Behind the five drawers of a steel cabinet, an upright lock bar slides on three bushes. This part carries the bushes and takes the pull of a locked drawer into the cabinet. Datum: x from the cabinet's middle, y forward from the back panel's inner face, z from the underside.

- Bushes seat on a face at x 17, at y 21, z 90, 328 and 566, each held by a 4 mm blind rivet. One can be pulled forward with 230 N.
- Floor at z 0.8, ceiling at z 639.2; both have a 15 mm high flange along the back.
- A plate under each drawer, 24 mm wide and centred on x 18, reaches back to y 23. The plates lie at z 55.2 and every 107 mm above, and may drop 2 mm under load.
- A bracket 32.5 mm wide and 24 mm high, centred on x 0, z 613, needs walls on both sides to be welded to.
- Workshop air; 6,000 a year.

The bushes need a wall that stands out from the back, and the bracket needs two, so the part is a channel open to the front: 34 mm wide, 30 mm deep, of 0.76 mm DC01. The bracket fits between its legs. The right leg's outer face lies at x 17 and reaches 9 mm past the bushes' centres.

Five notches, 12 mm high and 10 mm deep, let the drawers' plates pass. They leave 3 mm behind each plate, and enough below it for the 2 mm drop.

The web stops 17.5 mm short of floor and ceiling to clear their rear flanges. The legs run on and end in 15 mm feet, so a tug on a drawer goes into floor and ceiling as well as the back. Laser and press brake suit 6,000 a year with this many cut-outs. The rivet holes are 4.3 mm, which allows for the powder coat.

CAD program (OpenSCAD, mm):

```openscad
// Back stiffener.
//
// x and z are the brief's; y runs rearward from the cabinet's front, and the back panel's inner face lies at y 328.63.

$fn = 96;

THIN = 0.61;
SHEET = 0.76;
PLATE = 1.52;
BEND_R = 1; // inside radius
RELIEF = 2.5;
LAP = 15;
COAT = 0.1; // holes for locks and rivets are cut larger by the powder coat on each edge
DEPTH = 330;
TRAY = 640;
BACK_Y = DEPTH - SHEET - THIN;
CEILING = TRAY - SHEET;
STIFFENER_W = 34;
STIFFENER_D = 30;
DRAWERS = 5;
PITCH = 107;
FIRST_Z = 50;
RIVET_HOLE = 4.1;
FLOOR_Z = 6; // underside of a drawer's floor, above the lower edge of the drawer's front
BAR_W = 18;
GUIDE_Y = BACK_Y - 21;
GUIDE_ZS = [90, 328, 566];
STRIKER_ROOM = 12;
BAR_Y = BACK_Y - 2;

front_y = BACK_Y - STIFFENER_D;
height = CEILING - SHEET;
eps = 0.01;

// rectangle on the x axis, its two far corners rounded
module round_backed(width, depth, r) {
    hull() {
        translate([-width / 2, 0])
            square([width, depth - r]);
        for (side = [-1, 1])
            translate([side * (width / 2 - r), depth - r])
                circle(r);
    }
}

// section of a sheet bent to a U, open toward -y
module bent_sheet(width, depth) {
    difference() {
        round_backed(width, depth, BEND_R + SHEET);
        translate([0, -eps])
            round_backed(width - 2 * SHEET, depth - SHEET + eps, BEND_R);
    }
}

// channel, open toward -y; its web stops short of the flanges of top and bottom
web_z = SHEET + LAP + RELIEF;
web_height = height - 2 * (LAP + RELIEF);

module channel() {
    translate([0, front_y, web_z])
        linear_extrude(web_height)
            bent_sheet(STIFFENER_W, STIFFENER_D);
}

// right leg, with a foot at each end
leg_depth = STIFFENER_D - 2 * RELIEF;

module leg() {
    translate([STIFFENER_W / 2 + LAP, front_y, SHEET + height / 2])
        rotate([-90, 90, 0])
            linear_extrude(leg_depth)
                bent_sheet(height, LAP + SHEET);
}

// the right leg is notched for the strikers and pierced for the guides
module notches() {
    for (n = [0 : DRAWERS - 1])
        translate([0, BAR_Y - BAR_W - STIFFENER_D / 2, FIRST_Z + FLOOR_Z - PLATE / 2 + n * PITCH])
            hull()
                for (side = [-1, 1])
                    translate([0, side * (STIFFENER_D - STRIKER_ROOM) / 2, 0])
                        rotate([0, 90, 0])
                            cylinder(h = STIFFENER_W, d = STRIKER_ROOM);
}

module guide_holes() {
    for (z = GUIDE_ZS)
        translate([0, GUIDE_Y, z])
            rotate([0, 90, 0])
                cylinder(h = STIFFENER_W, r = RIVET_HOLE / 2 + COAT);
}

// carries the lock bar, and leads the pull of a locked drawer into top and bottom
module stiffener() {
    difference() {
        union() {
            channel();
            leg();
            mirror([1, 0, 0])
                leg();
        }
        notches();
        guide_holes();
    }
}

stiffener();
```
